A glass code disc with 1000 lines must run true on the tail of a motor shaft at 3000 rpm. Please design what joins the two.

Measure forward from the shaft's rear end. The tail is 4.98 across and 5.3 long, and ends at a shoulder 7 across. It has a flat 0.5 deep over its last 5 mm. The disc is 25.4 outside, 8 in the bore and 0.5 thick. It is glued on and must lie from 4.3 to 4.8, because it runs in a reader with a gap of only 1.7. Behind the disc a guard leaves a round opening of 12.2. The disc has to come off the shaft again for service, and the load is only its own 0.6 g. Yearly need: 5,000.

I turn the hub from brass bar and ream it in the same setting, so bore and disc seat share one axis. Brass cuts cleanly and takes a small thread well.

It is 5.3 long and butts against the shaft's shoulder. That fixes the disc at 4.3 to 4.8 with no gauge, and leaves 0.6 on each side in the reader. The 5 mm bore on a 4.98 tail can sit at most 0.01 off centre. The disc's seat is 7.96 across and 1 long, and the face beside it gives the glass a flat, square support. The glass can shift 0.02 on that seat before the glue sets, so the disc may end up 0.03 off centre in all.

The body is 11 across, 0.6 clear of the guard all round. Its 3 mm wall takes an M2.5 set screw, 3 long, from one side at 2.15 from the rear end. The screw bears on the flat, so it leaves no burr on the round part that would stop the hub coming off, and its head end stays below the surface.

CAD program (FreeCAD, mm):

```python
"""Disc hub. Origin on the rear face, with forward along -z; the set screw comes from +y"""

import FreeCAD as App
import Part
from FreeCAD import Vector

LEAD_IN = 0.3
M2_5 = (2.5, 0.45)
SLIP = 0.04
GLUE = 0.1
STUB_D = 5
STUB_Z = -118.5
SHAFT_END_Z = -123.8
DISC_BORE = 8
DISC_HUB_D = 11
DISC_SEAT_L = 1
DISC_HUB_L = STUB_Z - SHAFT_END_Z
SET_SCREW_AT = (DISC_HUB_L - DISC_SEAT_L) / 2


def half_section(points):
    """A (radius, z) outline to revolve."""
    return Part.Face(Part.makePolygon([Vector(r, 0, z) for r, z in points + points[:1]]))


def lipped_bush(bore, seat, length, lip, lip_t):
    """(radius, z) of a bush with a lip from z = 0 down to -lip_t, and a seat for glued rings under it."""
    inner, outer, end = bore / 2, (seat - GLUE) / 2, -lip_t - length
    return [(inner + LEAD_IN, 0), (lip / 2, 0), (lip / 2, -lip_t), (outer, -lip_t), (outer, end + LEAD_IN), (outer - LEAD_IN, end),
            (inner + LEAD_IN, end), (inner, end + LEAD_IN), (inner, -LEAD_IN)]


DISC_HUB_PROFILE = lipped_bush(STUB_D, DISC_BORE + GLUE - SLIP, DISC_SEAT_L, DISC_HUB_D, DISC_HUB_L - DISC_SEAT_L)

hub = half_section(DISC_HUB_PROFILE).revolve(Vector(0, 0, 0), Vector(0, 0, 1), 360)
set_screw_hole = Part.makeCylinder(M2_5[0] / 2, DISC_HUB_D, Vector(0, 0, -SET_SCREW_AT), Vector(0, 1, 0))

result = hub.cut(set_screw_hole)
Part.show(result)
```
